A breaker's motor drive stands out through an opening in a switchgear front panel. A cover must keep hands off it and carry the controls. Positions are from the lower spindle's axis, depths from the panel's face.

- Opening: 110 mm left to 59 right, 57 below to 213 above.
- The drive reaches 82 mm out.
- M6 nuts in the panel: 124 left and 70 right, each 46 below and 187 above.
- Two 16 mm spindles, the second 9 left and 164 above, end 115.5 mm out. 11 mm of each must stand free for a hand lever.
- Each spindle gets a flap hinge, held from behind by M3 screws 8 mm either side and 39 below.
- A 4 mm switch plunger comes through 14 below the lower spindle. The switch's case reaches 102 mm out.
- 22 mm selector switch: 31 right, 62 above.
- Three blanking plugs for 32 mm holes: 93 left and 137 above, 37 right and 156 above, 89 left and 39 above.
- Height available: 65 below to 221 above.
- Indoors, IP30; 2,000 a year.

The cover has to enclose the drive and put its front face at the right depth for the lever. With the spindles ending 115.5 mm out and 11 mm needed free, that face lies 104.5 mm from the panel. It also leaves about 21 mm over the drive for wiring, but only 1 mm over the case of the plunger's switch.

I fold a box of 176 x 280 mm from one piece of 1.5 mm DC01, laser-cut and powder coated. At 2,000 a year a drawing tool would not pay.

The two side walls end in outward lips with 6.6 mm holes, so the bolts go in from the front. Top and bottom walls stop 0.3 mm short of the panel, and the lips alone seat on it.

The spindle holes are 20 mm, 2 mm clear all round. A 7 mm slot runs down from the lower one and gives the plunger 1.5 mm a side. The selector gets its standard 22.5 mm hole. Three 32 mm holes take blanking plugs.

Every hole in the front takes a part, and none is spare. IP30 must keep out a 2.5 mm wire, and an empty 4 mm hole would miss that by 1.5 mm.

CAD program (CadQuery, mm):

```python
"""Drive cover.

x runs to the right from the unit's middle, y up from the floor, z outwards from the front sheet's inner face.
The lower spindle's axis is at x 164, y 856, and the panel's face at z -103.
"""

from math import cos, radians, sin
import cadquery as cq

THIN = 1.5
FASCIA_Y = 270
FACE_Y = FASCIA_Y - THIN
EARTH_Z = 1020
BREAKER_X = 155
LEVER_AT = (164, 856)
COVER_X, COVER_Z, COVER_Y = (49, 225), (794, 1074), 164
COVER_BOLTS = [(x, z) for x in (COVER_X[0] - 9, COVER_X[1] + 9) for z in (810, 1043)]
LARGE_PLUGS, SELECTOR_AT = [(71, 993), (201, 1012), (75, 895)], (195, 918)
HASP_SCREWS = [(-8, -39), (8, -39)]
FLAP_FEELER = (LEVER_AT[0], LEVER_AT[1] - 14)
CLEAR = {3: 3.4, 4: 4.5, 5: 5.5, 6: 6.6, 8: 9, 10: 11}


def polar(r, angle, about=(0, 0)):
    return about[0] + r * cos(radians(angle)), about[1] + r * sin(radians(angle))


def around(centres, offsets):
    return [(x + u, y + v) for x, y in centres for u, v in offsets]


BREAKER_SOCKETS = [(BREAKER_X, EARTH_Z), LEVER_AT]


def holes(d, z0, z1, at):
    """Round cutters from z0 to z1."""
    return cq.Workplane("XY", origin=(0, 0, z0)).pushPoints(at).circle(d / 2).extrude(z1 - z0)


def folded_sheet(plane, a, b, t, length):
    """A sheet from a to b, with a quarter bend down at both ends."""
    return (
        plane.moveTo(a - 2 * t, -t)
        .threePointArc(polar(2 * t, 135, (a, -t)), (a, t))
        .lineTo(b, t)
        .threePointArc(polar(2 * t, 45, (b, -t)), (b + 2 * t, -t))
        .lineTo(b + t, -t)
        .threePointArc(polar(t, 45, (b, -t)), (b, 0))
        .lineTo(a, 0)
        .threePointArc(polar(t, 135, (a, -t)), (a - t, -t))
        .close()
        .extrude(length)
    )


def make_drive_cover():
    t, deep = THIN, FACE_Y - COVER_Y
    (x0, x1), (z0, z1) = [(a + 2 * t, b - 2 * t) for a, b in (COVER_X, COVER_Z)]

    # Front sheet with its four bends
    p = folded_sheet(cq.Workplane("XZ", origin=(0, z1, 0)), x0, x1, t, z1 - z0)
    p = p.union(folded_sheet(cq.Workplane("YZ", origin=(x0, 0, 0)), z0, z1, t, x1 - x0))

    # Top and bottom walls
    straight = deep - 2 * t - 0.3
    for y in (z0 - 2 * t, z1 + t):
        p = p.union(
            cq.Workplane("XY", origin=(x0 - 2 * t, y, -t - straight))
            .box(x1 - x0 + 4 * t, t, straight, centered=False)
        )

    # Side walls with their fixing lips
    fold = (x0 - 3 * t, 3 * t - deep)
    side = (
        cq.Workplane("XZ", origin=(0, z1 + 1, 0))
        .moveTo(x0 - t, -t)
        .lineTo(x0 - t, fold[1])
        .threePointArc(polar(2 * t, -45, fold), (fold[0], fold[1] - 2 * t))
        .lineTo(fold[0] - 15, fold[1] - 2 * t)
        .lineTo(fold[0] - 15, fold[1] - t)
        .lineTo(fold[0], fold[1] - t)
        .threePointArc(polar(t, -45, fold), (fold[0] + t, fold[1]))
        .lineTo(x0 - 2 * t, -t)
        .close()
        .extrude(z1 - z0 + 2)
    )
    p = p.union(side).union(side.mirror("YZ", ((x0 + x1) / 2, 0, 0)))

    p = p.cut(holes(CLEAR[6], -deep, 2 * t - deep, COVER_BOLTS))
    p = p.cut(holes(32, 0, t, LARGE_PLUGS))
    p = p.cut(holes(22.5, 0, t, [SELECTOR_AT]))  # 22 mm hole
    p = p.cut(holes(20, 0, t, BREAKER_SOCKETS))
    reach = LEVER_AT[1] - FLAP_FEELER[1]
    p = p.cut(
        cq.Workplane("XY")
        .center(LEVER_AT[0], LEVER_AT[1] - reach / 2)
        .slot2D(reach + 7, 7, 90)
        .extrude(t)
    )
    p = p.cut(holes(CLEAR[3], 0, t, around(BREAKER_SOCKETS, HASP_SCREWS)))
    return p


result = make_drive_cover()
```
